A filter choke stands upright on a converter board in a 400 V DC line. Its magnetic core consists of two equal pieces, joined at mid-height before the coil is wound directly on them. Design one piece.

Datum: the choke's axis and the plane where the pieces meet.

- Coil: 16 turns of enamelled wire 1.7 mm thick, in two layers, carrying 7.2 A. It must be kept from sliding off either end.
- The board's surface is 12 mm from the joint plane; the choke is fixed there by its end face.
- A neighbouring inductor's wall is 11.8 mm from the axis.
- The coil's two leads go into the board 17 mm from the axis, on opposite sides.
- There is no coil former, so the core should conduct as little as possible in case the enamel is scratched.
- 80,000 pieces a year.

Two layers of eight turns need at least 8 x 1.7 = 13.6 mm of length. Each piece therefore has a stub 9 mm in diameter that ends in a flange 3 mm thick, 12 mm from the joint. A pair leaves 18 mm between its flanges.

Two layers bring the coil to 9 + 4 x 1.7 = 15.8 mm. The flange is 18 mm across, so it holds the coil at the end and also gives the choke a steady foot to be glued by. Its radius of 9 mm stays 2.8 mm from the inductor and well inside the leads.

Nickel-zinc ferrite has a high resistance, which suits wire wound on the bare core. The flange's edges are bevelled by 0.5 mm, since sharp ferrite edges chip and would cut the enamel.

A whole drum has a waist that no straight punch could form. Half of one has no undercut: it is pressed along its axis, fired, and glued to its twin.

The model, in FreeCAD:

```python
"""Choke core. One half of the bus filter's drum core; the mating face lies on z = 0."""

import FreeCAD as App
import Part
from FreeCAD import Vector

CHOKE_D = 18
CHOKE_WAIST = 9
CHOKE_H = 24
CHOKE_FLANGE_T = 3

waist = Part.makeCylinder(CHOKE_WAIST / 2, CHOKE_H / 2)
flange = Part.makeCylinder(CHOKE_D / 2, CHOKE_FLANGE_T, Vector(0, 0, CHOKE_H / 2 - CHOKE_FLANGE_T))
part = waist.fuse(flange).removeSplitter()

rims = [e for e in part.Edges if isinstance(e.Curve, Part.Circle) and e.Curve.Radius > CHOKE_WAIST / 2 + 0.01]
result = part.makeChamfer(0.5, rims)
Part.show(result)
```
